For a prosthetic thumb: one half of the end segment, on the side away from the fingers. The segment splits on its middle plane to hold a soft pad. Positions are from its pivot, toward the pad side and up.

1. The pivot is a 3.5 mm sleeve across a fork 9.4 mm wide; the segment swings in that fork.
2. A 3 mm thick link works in the middle plane on a 2 mm pin, 14 mm long and grooved at the end that lies in this half, at 12.4 mm toward the pad and 6.6 mm up. The pin must sit tight and not stand out.
3. The pad lies on a plane from (18.5, 11) to (2, 28) mm. Its T-shaped key, 4.2 mm wide, is shut between the halves.
4. The pad takes 40 N, 22 mm up.
5. It should look like a thumb, nail included.
6. The halves must align, and open again for a new pad. The screws enter from the other half.

500 a year.

The pad's 40 N at 22 mm is balanced by the link on an arm of about 14 mm, so the pin sees only some 63 N. Shape matters more than strength here, and a moulding gives the rounded thumb, nail and crease at no extra work. I choose glass-filled nylon and part the mould on the joint face.

The foot is a tongue 4.5 mm thick from the middle plane. With its twin it makes 9 mm, which leaves 0.2 mm a side in the fork. Its hole is 3.7 mm, free on the sleeve.

Half of the link's slot is 1.7 mm deep. Round the pin the flank is sunk to 7 mm from the middle plane, so a 14 mm pin ends flush. Its seat is reamed to 2 mm, the pin's own size, and the pin's grooves bite into it.

A pocket 5.5 mm deep, with 2 degrees of taper, cores out the thick middle. Two raised rings, 2.6 mm across, stand round the screw holes and locate the other half. The holes are 1.1 mm pilots for thread-forming screws.

CAD program (build123d, mm):

```python
"""Thumb tip outer half.

The origin is on the pivot's axis, in the joint face. x runs out to the flank, y toward the back, so the pad lies at -y, and z up.
Only THUMB_TIP_ROWS counts toward the pad side.
"""

import math
from bisect import bisect
from functools import cache
from itertools import accumulate
from build123d import *

PIN_D = 2
PAD_PLANE = -2.1
PAD_KEY = (9, 16.5, 1.1, 2.1)  # from, to, half neck, half bead
SMALL_SCREW_SEAT, SMALL_SCREW_L = 1.6, 5
DOWEL_RING, RING_SLOT = (2.6, 0.5), 0.3  # round a screw, it locates one half on the other
THUMB_TONGUE = 4.5
THUMB_SLEEVE = (3.5, 16.1)
THUMB_TIP_ROWS = ((2, -4.6, 16, 10), (7, -4.6, 17, 10.1), (13, -3.6, 17.5, 9.9), (19, -1.4, 16.8, 8.9))  # z, back, pad side, half width
THUMB_TIP_END, THUMB_PAD, THUMB_NAIL = 28.5, ((-18.5, 11), (-2, 28)), ((5.5, 9), (2.6, 12.6, 4), (-2.6, 27))  # the pad's plane, and the nail with the crease at its root, (y, z)
THUMB_TIP_SCREWS, THUMB_TIP_PIN, THUMB_TIP_CHEEK = ((0.2, 10), (-4, 19)), (-12.4, 6.6), (7, -5.5, 10.5)  # the cheek is sunk round the pin: x, y, z
THUMB_LINK_T = 3


def outline(*corners):
    """A face through corners (u, v) or (u, v, radius)."""
    edges, ends = [], []
    for k, corner in enumerate(corners):
        before, here, after = (Vector(*c[:2]) for c in (corners[k - 1], corner, corners[(k + 1) % len(corners)]))
        if len(corner) < 3:
            ends.append((here, here))
            continue
        a, b = (before - here).normalized(), (after - here).normalized()
        half = math.acos(a.dot(b)) / 2
        first, last = (here + way * (corner[2] / math.tan(half)) for way in (a, b))
        edges.append(Edge.make_three_point_arc(first, here + (a + b).normalized() * (corner[2] / math.sin(half) - corner[2]), last))
        ends.append((first, last))
    edges += [Edge.make_line(ends[k - 1][1], ends[k][0]) for k in range(len(ends)) if (ends[k - 1][1] - ends[k][0]).length > 1e-5]
    return Face(Wire(edges))


def belt(*wheels):
    """A face whose edge runs counter-clockwise round circles (u, v, radius); a negative radius is a hollow."""
    runs, edges = [], []
    for a, b in zip(wheels, wheels[1:] + wheels[:1]):
        way = math.atan2(b[1] - a[1], b[0] - a[0]) - math.acos((a[2] - b[2]) / math.dist(a[:2], b[:2]))
        runs.append(way)
        edges.append(Edge.make_line(*((w[0] + w[2] * math.cos(way), w[1] + w[2] * math.sin(way)) for w in (a, b))))
    for k, (u, v, r) in enumerate(wheels):
        sweep = math.copysign((math.copysign(1, r) * (runs[k] - runs[k - 1])) % math.tau, r)
        if r:
            edges.append(Edge.make_three_point_arc(*((u + r * math.cos(runs[k - 1] + sweep * f), v + r * math.sin(runs[k - 1] + sweep * f)) for f in (0, 0.5, 1))))
    return Face(Wire(edges))


def slab(face, axis, start, end):
    """The face, drawn in (y, z), (x, z) or (x, y), pushed along "x", "y" or "z" from start to end."""
    plane, way = {"x": (Plane.YZ.offset(start), (1, 0, 0)), "y": (Plane.XZ.offset(-start), (0, 1, 0)), "z": (Plane.XY.offset(start), (0, 0, 1))}[axis]
    return Solid.extrude(plane * face, Vector(way) * (end - start))


def block(x, y, z):
    (x0, x1), (y0, y1), (z0, z1) = sorted(x), sorted(y), sorted(z)
    return Solid.make_box(x1 - x0, y1 - y0, z1 - z0, Plane((x0, y0, z0)))


def spun(*profile, at=(0, 0, 0), along=(0, 0, 1)):
    """A round body from its half section (radius, height)."""
    return Plane(at, z_dir=along) * Solid.revolve(Plane.XZ * outline(*profile), 360, Axis.Z)


def rod(a, b, d):
    return Solid.make_cylinder(d / 2, (Vector(b) - Vector(a)).length, Plane(a, z_dir=Vector(b) - Vector(a)))


def across(at, d, x0=-30, x1=30):
    """A rod along x through (y, z)."""
    return rod((x0, *at), (x1, *at), d)


def join(*shapes):
    add(list(shapes), clean=False)


def cut(*shapes):
    add(list(shapes), mode=Mode.SUBTRACT, clean=False)


def keep(shape):
    add(shape, mode=Mode.INTERSECT, clean=False)


def eased(rows, count, pace):
    """Rows at even steps on curves through the given ones that never overshoot; pace gives the step between two rows."""
    steps = [pace(a, b) for a, b in zip(rows, rows[1:])]
    rates = [[(v - u) / h for u, v in zip(a, b)] for a, b, h in zip(rows, rows[1:], steps)]
    slopes = [rates[0], *([2 * p * q / (p + q) if p * q > 0 else 0 for p, q in zip(a, b)] for a, b in zip(rates, rates[1:])), rates[-1]]
    marks, out = [0, *accumulate(steps)], []
    for i in range(count):
        s = i * marks[-1] / (count - 1)
        k = min(bisect(marks, s), len(steps)) - 1
        t, h = (s - marks[k]) / steps[k], steps[k]
        out.append([(1 + 2 * t) * (1 - t) ** 2 * a + t * (1 - t) ** 2 * h * p + t * t * (3 - 2 * t) * b + t * t * (t - 1) * h * q for a, b, p, q in zip(rows[k], rows[k + 1], slopes[k], slopes[k + 1])])
    return out


def hoop(points):
    return Wire([Edge.make_spline(list(points), periodic=True, parameters=list(range(len(points) + 1)))])


def oval(inner, outer, half, full=2.4, shift=0, wall=0, count=16):
    """Points round a section that stands on the line from inner to outer (y, z); full: 2 is an ellipse, more is squarer."""
    a, b = Vector(shift, *inner), Vector(shift, *outer)
    deep, way = (b - a).length / 2 - wall, (b - a).normalized()
    rays = [(math.cos(k * math.tau / count), math.sin(k * math.tau / count)) for k in range(count)]
    return [(a + b) / 2 + (Vector((half - wall) * c, 0, 0) + way * (deep * s)) / (abs(c) ** full + abs(s) ** full) ** (1 / full) for c, s in rays]


def limb(rows, count, full=2.4, wall=0):
    """A smooth body through rows (inner y, z, outer y, z, half width)."""
    pace = lambda a, b: math.hypot(math.dist((a[0] + a[2], a[1] + a[3]), (b[0] + b[2], b[1] + b[3])) / 2, b[4] - a[4])
    return Solid.make_loft([hoop(oval(r[:2], r[2:4], r[4], full, wall=wall)) for r in eased(rows, count, pace)])


def domed(row, end, drift=0):
    """Rows (along, y0, y1, half width) that round the row off until end; the crown moves by drift in y."""
    z, y0, y1, half = row
    rows = []
    for f in (0.92, 0.75, 0.5, 0.16):
        rise = math.sqrt(1 - f * f)
        middle = (y0 + y1) / 2 + drift * rise
        rows.append((z + (end - z) * rise, middle + (y0 - y1) / 2 * f, middle + (y1 - y0) / 2 * f, half * f))
    return rows


def level(rows):
    return [(y0, z, y1, z, half) for z, y0, y1, half in rows]


def pad_key(grow=0):
    start, end, neck, bead = PAD_KEY
    y = PAD_PLANE
    section = (-neck - grow, y - 0.5), (neck + grow, y - 0.5), (neck + grow, y + 1.2 - grow), (bead + grow, y + 1.2 - grow), (bead + grow, y + 2.6 + grow)
    return slab(outline(*section, *((-u, v) for u, v in section[:1:-1])), "z", start - grow, end + grow)


def small_screw_hole(at, side, seat=SMALL_SCREW_SEAT):
    """Counterbore and clearance in one half, pilot in the other, for a 1.4 thread-forming screw."""
    profile = ((0, -1), (0.8, -1), (0.8, seat), (1.45, seat), (1.6, 14), (0, 14)) if side < 0 else ((0, -1), (0.55, -1), (0.55, SMALL_SCREW_L - seat + 0.5), (0, SMALL_SCREW_L - seat + 0.5))
    return spun(*profile, at=(0, *at), along=(side, 0, 0))


def dowel_rings(points, side):
    """Two rings on the half at +x (side 1, this one), which sit in recesses of the other; the second recess is a short slot toward the first."""
    d, high = DOWEL_RING
    if side > 0:
        join(*(spun((0, -0.1), (d / 2, -0.1), (d / 2, high - 0.2), (d / 2 - 0.2, high), (0, high), at=(0, *at), along=(-1, 0, 0)) for at in points))
    else:
        near, far = (Vector(*at) for at in points)
        ends = (far + (far - near).normalized() * (k * RING_SLOT / 2) for k in (1, -1))
        cut(across(points[0], d + 0.06, -high - 0.1, 1), slab(belt(*((end.X, end.Y, d / 2 + 0.03) for end in ends)), "x", -high - 0.1, 1))


@cache
def thumb_tip_body():
    rows = [(z, -pad, -back, half) for z, back, pad, half in THUMB_TIP_ROWS]
    return limb(level(rows + domed(rows[-1], THUMB_TIP_END, -1.2)), 14, 2.25)


def thumb_pad_frame():
    (y0, z0), (y1, z1) = THUMB_PAD
    return Pos(0, y0, z0) * Rot(-math.degrees(math.atan2(y1 - y0, z1 - z0)), 0, 0) * Pos(0, -PAD_PLANE, 0)


def thumb_pad_room():
    return thumb_pad_frame() * block((-15, 15), (PAD_PLANE - 20, PAD_PLANE), (-10, 40))


def thumb_tip_pocket():
    return outline((-16.4, 10.6, 0.8), (-7.6, 10.6, 1), (-7.2, 6.4, 1), (-3, 7.2, 1), (-2.6, 13, 1), (0.4, 13.4, 1), (-0.4, 16, 1), (-7.4, 16, 1), (-10.6, 13.8))


def thumb_tip_slot():
    half = THUMB_LINK_T / 2 + 0.2
    return block((-half, half), (-22, THUMB_TIP_PIN[0] + 3.6), (0, THUMB_TIP_PIN[1] + 2.7))


side = 1
seat = PIN_D

x = lambda a, b: sorted((side * a, side * b))
with BuildPart() as half:
    join(thumb_tip_body())
    keep(slab(outline((8, 5.4), (8, 35), (-22, 35), (-22, 8), (-14.5, 3, 2), (-8.5, 3.6, 1.5), (-3.6, 5.9, 4)), "x", *x(0, 15)))
    cut(thumb_pad_room(), thumb_pad_frame() * pad_key(0.03), slab(outline(*THUMB_NAIL, (10, THUMB_NAIL[-1][1]), (10, THUMB_NAIL[0][1])), "x", -15, 15))
    join(slab(belt((0, 0, THUMB_TONGUE - 0.3), (-0.8, 7.5, 3.6)), "x", *x(0, THUMB_TONGUE)))
    floor, back, top = THUMB_TIP_CHEEK
    cut(thumb_tip_slot(), slab(outline((-22, 0), (back, 0), (back, top, 2.5), (-22, top)), "x", *x(floor, 15)))
    cut(across((0, 0), THUMB_SLEEVE[0] + 0.2), across(THUMB_TIP_PIN, seat))
    extrude(Plane.YZ * thumb_tip_pocket(), 5.5, dir=(side, 0, 0), taper=2, mode=Mode.SUBTRACT, clean=False)
    dowel_rings(THUMB_TIP_SCREWS, side)
    cut(*(small_screw_hole(at, side) for at in THUMB_TIP_SCREWS))

result = half.part
```
